A short circuit of 17 kA tries to blow a contactor's moving copper bridge off its contacts. A steel yoke over the bridge is to be pulled down by the fault current's own field, toward a second piece under the bridge. That lower piece is the job.

The datum is the middle of the plastic tower's top face, y along the current.
- The piece lies on the tower, about 31 x 13 mm, and is clamped by an M5 screw through a 7 mm bush.
- Two plastic horns rise from the tower, from x = ±11.25 to ±15.55, 6 mm wide in y.
- The yoke is 32 mm wide in x and 28 mm long. Its legs pull at x = ±13.6, with an estimated 235 N together.
- Copper contacts lie at both ends, rounded to 10 mm radius about y = ±25, 16 mm below the datum when open and 7 mm when closed. Open, keep more than the tips' 7 mm from them.
- -20 to +50 °C; 3,000 a year.

The piece completes a ring of iron round the bridge, so it must be magnetic and match the yoke's footprint. It is a flat plate of 5 mm mild steel, 32 x 28 mm, laser cut and zinc plated.

The length of 28 mm is held down by the contacts. With the pole open, the plate's lower edge is √(11² + 16²) - 10 = 9.4 mm from each of them, more than the 7 mm between the tips, so the steel does not shorten the break. Closed, it still passes them by 3 mm.

A notch 6.4 mm wide in each side takes a horn with 0.2 mm to spare on either flank. The notches stop the plate from turning under its single screw, and the iron beside the horns still reaches out under the yoke's legs.

The central hole is 5.5 mm, smaller than the bush, so the bush clamps the plate to the tower. In a fault each leg pulls with about 117 N, giving 117 x 13.6 / 94 mm³ = 17 MPa across the hole.

The part in build123d (millimetres):

```python
"""Bridge anchor. Screwed onto a tower, under the bridge."""

from build123d import *

BRIDGE_W = 22
IRON_W = 32
IRON_L = 28
IRON_T = 5
IRON_NOTCH = 6.4
CLEAR = {3: 3.4, 4: 4.5, 5: 5.5, 6: 6.6, 8: 9}
CUT = Mode.SUBTRACT
height = IRON_T
hole = CLEAR[5]

with BuildPart() as piece:
    with BuildSketch():
        Rectangle(IRON_W, IRON_L)
        Circle(hole / 2, mode=CUT)
        with GridLocations(IRON_W, 0, 2, 1):
            SlotCenterToCenter(IRON_W - BRIDGE_W, IRON_NOTCH, mode=CUT)
    extrude(amount=height)

result = piece.part
```
